- Gives a 4.3 kg binocular its tripod thread, in the foot of an aluminium post.
- Tripod side: 1/4-20 UNC steel screw, at least 7 mm of thread, screwed in and out every night.
- Post side: the foot is a flat face 28 mm across. A hole up to 18 mm deep may be made in it, on its axis.
- The foot itself must seat on the tripod head; nothing may stand proud of it.
- Load: 80 N at 112 mm above the foot. Tipping over the foot's edge, that pulls on the screw with about 640 N.
- Dew and drizzle.
- 3,000 a year.

The thread will meet a steel screw thousands of times, so I make the insert of free-cutting brass C360, turned complete from bar. Outside it has an M12 x 1.25 thread, set in thread locker. A 15 mm flange, 2 mm thick, stops it against a step in the post: tightening the tripod screw then only tightens the insert.

The flange's face lies 0.5 mm inside the foot, so the post seats on the tripod head and the insert does not. The insert ends 14 mm up the hole, which leaves 13.5 mm of 1/4-20 thread.

A 2 mm relief behind the flange lets the outside thread run out. It is the weakest section, 10.25 mm outside and 6.35 mm inside, or 51 mm². At 640 N it sees 13 MPa, which is little for brass. A 0.8 mm chamfer starts the thread in the post.

CAD program (FreeCAD, mm):

```python
"""Tripod insert."""

import FreeCAD as App
import Part
from FreeCAD import Vector

EDGE = 0.5  # depth of the flange's face inside the post's foot, which is at z = 0
RELIEF = 2  # width of a thread's relief groove
INSERT_D = 15
INSERT_SEAT = 2.5
INSERT_THREAD_D = 12
INSERT_THREAD_PITCH = 1.25
INSERT_THREAD_START = INSERT_SEAT + RELIEF
INSERT_THREAD_END = 14
INSERT_CHAMFER = 0.8
TRIPOD_THREAD_D = 6.35  # 1/4-20 UNC tripod socket


def root_d(d, pitch):
    """Diameter of the relief behind an outside thread."""
    return d - 1.4 * pitch


def cylinder(d, z0, z1):
    """Upright cylinder of diameter d from z0 to z1."""
    return Part.makeCylinder(d / 2, z1 - z0, Vector(0, 0, z0))


flange = cylinder(INSERT_D, EDGE, INSERT_SEAT)
relief = cylinder(
    root_d(INSERT_THREAD_D, INSERT_THREAD_PITCH), INSERT_SEAT, INSERT_THREAD_START
)
thread = cylinder(
    INSERT_THREAD_D, INSERT_THREAD_START, INSERT_THREAD_END - INSERT_CHAMFER
)
tip = Part.makeCone(
    INSERT_THREAD_D / 2,
    INSERT_THREAD_D / 2 - INSERT_CHAMFER,
    INSERT_CHAMFER,
    Vector(0, 0, INSERT_THREAD_END - INSERT_CHAMFER),
)
socket = cylinder(TRIPOD_THREAD_D, EDGE - 1, INSERT_THREAD_END + 1)

result = flange.multiFuse([relief, thread, tip]).cut(socket).removeSplitter()
Part.show(result)
```
